This is the operator's panel of a standby generator, 1,200 a year. It closes the upper room of a steel cabinet behind a locked door. The room's front is 410 mm wide and 210 high. Measured from its lower middle, M6 nuts wait at x ±190, y 40 and 165, in side flanges that reach in to x ±177.

It carries:
- an emergency stop with a 40 mm head, a key switch and an alarm buzzer, all for 22 mm holes; the key switch has a 3 mm lug reaching 12.7 from its middle
- a display with a 96.8 × 39.5 bezel on a board with holes at 93 × 55, behind a glued clear window of 122 × 65
- a stick-on keypad of 122 × 36 with a 15 × 6 socket at its back

The stop must be easy to hit with a gloved hand and hard to confuse with the key. It gets pressed with about 25 N. With the door locked nobody can reach it, so the site must also fit a stop button outside, on terminals that the cabinet has for it.

A flat plate is enough, since the cabinet's flanges stiffen its sides. I use 2 mm DC01, laser cut in one go and powder coated. It is 410 × 210 with four 7 mm holes over the waiting nuts.

The stop sits alone at upper right, x 130, y 140, with the key switch 85 mm below it, so a glove on one doesn't touch the other. Both clear the flange at 177 behind. Their holes are 22.3 mm, and the key switch's has a 3.2 mm notch that keeps it from turning.

Display and keypad share a middle at x −40, so the keys stand right under the text. The display's opening is 98 × 41, about 0.7 mm round the bezel. Four 4.2 mm holes take pressed-in spacers for its board, and the window covers them. A 17 × 8 slot passes the keypad's socket. The buzzer takes the left side, at x −145.

CAD program (build123d, mm):

```python
"""Control panel."""

import math
from build123d import *

NEAR, FAR = -1, 1
SIDES = (NEAR, FAR)
X = Vector(1, 0, 0)
Y = Vector(0, 1, 0)
STANDING = (Align.CENTER, Align.CENTER, Align.MIN)
CUT = Mode.SUBTRACT
CLEAR = {4: 4.5, 5: 5.5, 6: 7, 8: 9, 10: 11, 12: 13.5, 16: 18}
WIDTH = 940
HALF = WIDTH / 2
SKIN = 2
CABINET_X, CABINET_Y, CABINET_Z = (1440, 1850), (-230, 70), (1170, 1770)
CABINET_W = CABINET_X[1] - CABINET_X[0]
CABINET_MID = sum(CABINET_X) / 2
DIVIDER_Z = 1560
HATCH_X, HATCH_Z, HATCH, HATCH_LAP = 1660, 1487, (150, 94), 22  # a hatch in the cabinet's back, whose screws share a list with this panel's
BOARD_T = 1.6
STANDOFF_D, STANDOFF_L = 4.2, 10
LCD_HOLES = (93, 55)
KEYPAD_SOCKET = (15, 6, 9)


def seat(at, out, along=None):
    """A place whose z points along out, and whose x along along."""
    return Plane(origin=at, x_dir=along, z_dir=out).location


def on_wall(side, x, z, y=HALF):
    """On a long side, as seen from outside: x to the right, y up, z outward."""
    return seat((x, side * y, z), Y * side, X * -side)


def behind(places, grip):
    """Where the nuts of these bolts sit."""
    return [p * Pos(0, 0, -grip) * Rot(180, 0, 0) for p in places]


BREAKER_COVER = on_wall(NEAR, CABINET_MID, CABINET_Z[0], SKIN - CABINET_Y[0])
CONTROL_PANEL = on_wall(NEAR, CABINET_MID, DIVIDER_Z, SKIN - CABINET_Y[0])
HATCH_COVER = on_wall(FAR, HATCH_X, HATCH_Z, CABINET_Y[1] + SKIN)
COVER_SCREWS = [*(BREAKER_COVER * Pos(s * (CABINET_W / 2 - 15), y) for s in SIDES for y in (45, 345, 430, 555)),
                *(HATCH_COVER * Pos(a * (HATCH[0] + HATCH_LAP + 2) / 2, b * (HATCH[1] - HATCH_LAP) / 2) for a in SIDES for b in SIDES)]
STOP_BUTTON = CONTROL_PANEL * Pos(130, 140)
KEY_SWITCH = CONTROL_PANEL * Pos(130, 55)
DISPLAY = CONTROL_PANEL * Pos(-40, 130)
KEYPAD = CONTROL_PANEL * Pos(-40, 45)
ALARM = CONTROL_PANEL * Pos(-145, 130)
LCD = DISPLAY * Pos(0, 0, -STANDOFF_L)
LCD_SCREWS = behind([LCD * Pos(a * LCD_HOLES[0] / 2, b * LCD_HOLES[1] / 2) for a in SIDES for b in SIDES], BOARD_T)


def rect(x0, x1, y0, y1):
    """An outline whose edges 0 to 3 are bottom, right, top and left."""
    return [(x0, y0), (x1, y0), (x1, y1), (x0, y1)]


def profile(corners):
    """A face from corners (x, y), or (x, y, radius) where one is rounded."""
    points, runs = [Vector(c[0], c[1]) for c in corners], []
    for k, (p, c) in enumerate(zip(points, corners)):
        if len(c) < 3:
            runs.append([p])
            continue
        a, b = (points[k - 1] - p).normalized(), (points[(k + 1) % len(points)] - p).normalized()
        half = math.radians(a.get_angle(b)) / 2
        runs.append([p + a * (c[2] / math.tan(half)), p + (a + b).normalized() * (c[2] / math.sin(half) - c[2]), p + b * (c[2] / math.tan(half))])
    edges = []
    for run, after in zip(runs, runs[1:] + runs[:1]):
        if len(run) > 1:
            edges.append(Edge.make_three_point_arc(*run))
        if (after[0] - run[-1]).length > 1e-6:
            edges.append(Edge.make_line(run[-1], after[0]))
    return Face(Wire(edges))


def pad(plane, corners, depth, mode=Mode.ADD):
    extrude(plane * profile(corners), depth, dir=plane.z_dir, mode=mode)


def block(xs, ys, zs, r=0, mode=Mode.ADD):
    """A box between limits, all its edges rounded by r."""
    box = Solid.make_box(*(abs(b - a) for a, b in (xs, ys, zs)), Plane((min(xs), min(ys), min(zs))))
    add(box.fillet(r, box.edges()) if r else box, mode=mode)


def holes(place, fasteners, d, depth=12):
    """Holes in the piece that stands at place, under the fasteners' heads."""
    with Locations(*[place.inverse() * p * Pos(0, 0, -depth) for p in fasteners]):
        Cylinder(d / 2, depth, align=STANDING, mode=CUT)


with BuildPart() as part:
    pad(Plane.XY.offset(-SKIN), [(*c, 3) for c in rect(-CABINET_W / 2, CABINET_W / 2, 0, CABINET_Z[1] - DIVIDER_Z)], SKIN)
    with Locations(CONTROL_PANEL.inverse() * DISPLAY):
        Box(98, 41, 3 * SKIN, mode=CUT)
    holes(CONTROL_PANEL, [STOP_BUTTON, KEY_SWITCH, ALARM], 22.3)  # 22 mm hole
    with Locations(CONTROL_PANEL.inverse() * KEYPAD):
        Box(KEYPAD_SOCKET[0] + 2, KEYPAD_SOCKET[1] + 2, 3 * SKIN, mode=CUT)
    with Locations(CONTROL_PANEL.inverse() * KEY_SWITCH):
        block((-1.6, 1.6), (0, 13), (-SKIN, 0), mode=CUT)
    holes(CONTROL_PANEL, COVER_SCREWS, CLEAR[6])
    holes(CONTROL_PANEL, LCD_SCREWS, STANDOFF_D)

result = part.part
```
